- Holds the inner bearing of a shear's left crank, and the pin that stops its gearmotor from turning.
- Datum (mm): crank axis; y rearward, z up; depth inboard from the side plate.
- Bearing: 110 x 34, at depth 124 to 158, free lengthwise. Lifts with 18 kN in the heaviest cut.
- Pin: 40 diameter, at y 198, z 198; 8.4 kN across it.
- Two webs, 120 long and 15 thick, tie it to the side plate: z -192 to 58, outer faces at y -248 and 252.
- Inboard face: a 100 x 250 tube centred at y -187, z -52, and a 120 x 40 tube tilted 30° at y 41, z 214.
- Above: a chute's underside rises rearward at 30° to y 86, z 263. From there the limit falls to z 250 at y 252, to leave room for a hand under a tilting table.
- Floor: z -217.
- 60 a year, indoors.

Crank and gearmotor both load this plate mainly in its own plane, so a flat plate serves: 30 mm S355, flame cut, 500 deep and 460 high at its highest point.

- **Bearing seat:** 26 of the bearing's 34 lie in the bore, at 18,000 / (110 x 26) = 6 N/mm². The bore has no shoulder, because this bearing must float.
- **Boring:** it is bored in line with the side plate after welding. The two bearings share one shaft, and welding would shift finished bores.
- **Pin hole:** right through, so the pin is held over the full 30. About 34 of steel remains to the nearest edges.
- **Outline:** the top follows the chute at 30°, then drops to z 248 at the rear for the hand's room. Front and rear edges are flush with the webs.
- **Foot:** it ends 20 above the floor and hangs from webs and tubes.

The part in OpenSCAD (millimetres):

```openscad
// Left bearing plate. The origin is on the crank axis, in the middle of the plate's thickness: at depth 135 from the side plate. x points inboard, y rearward, z up.

$fn = 96;

TABLE_Z = 920;
FRONT_Y = -425;
BACK_Y = 340;
APRON_Z = 470;
LEAN_ANGLE = 1.5;  // the blade draws back as it falls
LEG_ANGLE = 7.5;
CHUTE_ANGLE = 30;
KNEE = -312;
FOOT_T = 20;
CHUTE_T = 3;
CHUTE_TUBE_BACK = 640;
CHUTE_LENGTH = CHUTE_TUBE_BACK + CHUTE_T;
NAPE_Z = 465;  // crest and bearing plates leave a hand 100 under the lowered support table (ISO 13854)
GUIDE_Y = 70;
THROW = 50;
ROD_L = 510;
WRIST_Z = 775;

// (y, z) of a place in a frame that is slanted about x.
function on(origin, angle, y, z) =
    origin + [y * cos(angle) - z * sin(angle), y * sin(angle) + z * cos(angle)];

function polar(radius, angle) = radius * [cos(angle), sin(angle)];

SHAFT = on([0, TABLE_Z], LEAN_ANGLE, GUIDE_Y, WRIST_Z - ROD_L - THROW - TABLE_Z);
CHUTE = on([FRONT_Y, APRON_Z], LEG_ANGLE, 0, KNEE);  // the chute's knee, from which its face rises
BEARING_D = 110;
INNER_T = 30;
WEB_Y = -160;
TORQUE_ARM = 280;
TORQUE_ANGLE = 45;
TORQUE_PIN_D = 40;
TORQUE_PIN = polar(TORQUE_ARM, TORQUE_ANGLE);

module left_bearing_plate() {
    crest = on(CHUTE, CHUTE_ANGLE, CHUTE_LENGTH, -CHUTE_T);
    brow = crest[1] - (crest[0] - WEB_Y) * tan(CHUTE_ANGLE);

    rotate([90, 0, 90])
        linear_extrude(height = INNER_T, center = true)
            difference() {
                translate(-SHAFT)
                    polygon([
                        [WEB_Y, FOOT_T],
                        [BACK_Y, FOOT_T],
                        [BACK_Y, NAPE_Z],
                        crest,
                        [WEB_Y, brow]
                    ]);
                circle(d = BEARING_D);  // seat of the inner bearing BS2-2212, H7
                translate(TORQUE_PIN)
                    circle(d = TORQUE_PIN_D);
            }
}

left_bearing_plate();
```
